A drive tyre turns inside a robot's covers, close to button wiring and sliding guides, and needs a shield that keeps dirt off them and loose leads out of the tread. Measured from the floor (z), the axle (x) and the robot's centre line outward (y), the tyre is 150 mm in diameter, spans y = 180 to 220, has its axle at z = 75 and moves 10 mm up and 15 mm down. Guide bushes begin at x = ±82, a stop button's contacts hang down to z = 166 above the tyre, and a 16 mm push button sits at x = 66, z = 155. Fixing is possible on a plate whose top is at z = 138, with M4 threads at (±22, 167) and a gap of x = ±84 outward from y = 176; the floor plate, z = 24 to 30, has an opening of x = ±81. It carries no load but thrown grit, on floors that are damp-mopped. Yearly need: 800.

Only 7 mm lies between tyre and bushes, so the shield must be thin. I use 1 mm sheet steel, laser cut, bent and zinc plated against damp. Its legs stand 4 mm off the tyre and 2 mm off the bushes.

The roof's underside is at z = 162.5, which leaves 2.5 mm above the tyre at full bump and the same below the stop button's contacts. Under a square corner the push button would lie on the tyre's side of the sheet, so both upper corners are cut off at 45 degrees.

The strip is 43 mm wide and covers the tread's whole width. The legs end at z = 25, inside the floor plate's opening, so nothing is thrown forward or back above the plate. The outer side stays open.

On the inner side a cheek drops from the roof to a foot on the plate, with two 4.5 mm holes. The cheek widens from 62 mm at the roof to 100 mm at the foot, which steadies the thin sheet. Cheek and foot are bent first, then the arch's four corners.

The part in CadQuery (millimetres):

```python
"""Wheel arch. Parts the tyre from the buttons, their leads and the guides. Its cheek stands on the top plate, and its legs end in the base's opening."""

import math

import cadquery as cq

HALF_W = 250
BASE_Z = 24
WHEEL_D = 150
TRACK = 400
WHEEL_Y = TRACK / 2
BUMP = 10
TOP_Z = 132
TOP_T = 6
ARCH_T, ARCH_R, ARCH_Y, ARCH_W, ARCH_FOOT = 1, 1, WHEEL_Y - 22, 43, 18  # the wheel arch: its strip begins at ARCH_Y
ARCH_TOP, ARCH_ROOF, ARCH_END = WHEEL_D + BUMP + 3, 34, WHEEL_D / 2 + 4.5  # on the sheet's middle: the roof's height and half length, and the legs
ARCH_CHEEK, ARCH_SCREW = (31, 50), (22, ARCH_Y - 11)  # the cheek's half length at its top and at its foot
CLEAR = {3: 3.4, 4: 4.5, 5: 5.5, 6: 6.6, 8: 9}  # clearance holes
SIDES = (-1, 1)  # left, right


def grid(at, dx, dy):
    """The corners of a hole pattern; a pitch of 0 gives a pair."""
    return [(at[0] + i * dx / 2, at[1] + j * dy / 2) for i in (SIDES if dx else (0,)) for j in (SIDES if dy else (0,))]


ARCH_SCREWS = grid((0, ARCH_SCREW[1]), 2 * ARCH_SCREW[0], 0)
ARCH_KNEE, ARCH_TOE, ARCH_SEAT = ARCH_TOP - (ARCH_END - ARCH_ROOF), BASE_Z + 1, TOP_Z + TOP_T


def vault(d, r):
    """The full block under the arch, d outside the sheet's middle, with its bends rounded to r."""
    k = d * math.tan(math.radians(45 / 2))  # the legs lean in by 45 degrees
    half = [(ARCH_END + d, ARCH_TOE), (ARCH_END + d, ARCH_KNEE + k), (ARCH_ROOF + k, ARCH_TOP + d)]
    return (
        cq.Workplane("XZ", origin=(0, ARCH_Y, 0))
        .polyline([*half, *[(-x, z) for x, z in reversed(half)]])
        .close()
        .extrude(-ARCH_W)
        .edges("|Y and (not <Z)")
        .fillet(r)
    )


t, r, reach = ARCH_T, ARCH_R, ARCH_T + ARCH_R
(neck, wing), y, top = ARCH_CHEEK, ARCH_Y - reach, ARCH_TOP + t / 2 - reach

# cheek and foot
cheek = (
    cq.Workplane("YZ")
    .moveTo(ARCH_Y + 1, top + reach)
    .lineTo(y + reach, top + reach)
    .tangentArcPoint((-reach, -reach))
    .lineTo(y, ARCH_SEAT + reach)
    .tangentArcPoint((-r, -r))
    .lineTo(ARCH_Y - ARCH_FOOT, ARCH_SEAT + t)
    .lineTo(ARCH_Y - ARCH_FOOT, ARCH_SEAT)
    .lineTo(y - r, ARCH_SEAT)
    .tangentArcPoint((reach, reach))
    .lineTo(y + t, top)
    .tangentArcPoint((r, r))
    .lineTo(ARCH_Y + 1, top + r)
    .close()
    .extrude(wing, both=True)
)
edge = [(wing, ARCH_SEAT), (wing, top - wing + neck), (neck, top), (neck, ARCH_TOP + t)]
cheek = cheek.intersect(
    cq.Workplane("XZ").polyline([*edge, *[(-x, z) for x, z in reversed(edge)]]).close().extrude(-HALF_W)
)
screws = cq.Workplane("XY", origin=(0, 0, ARCH_SEAT)).pushPoints(ARCH_SCREWS).circle(CLEAR[4] / 2).extrude(t)

arch = vault(t / 2, r + t).cut(vault(-t / 2, r))

result = arch.union(cheek.cut(screws))
```
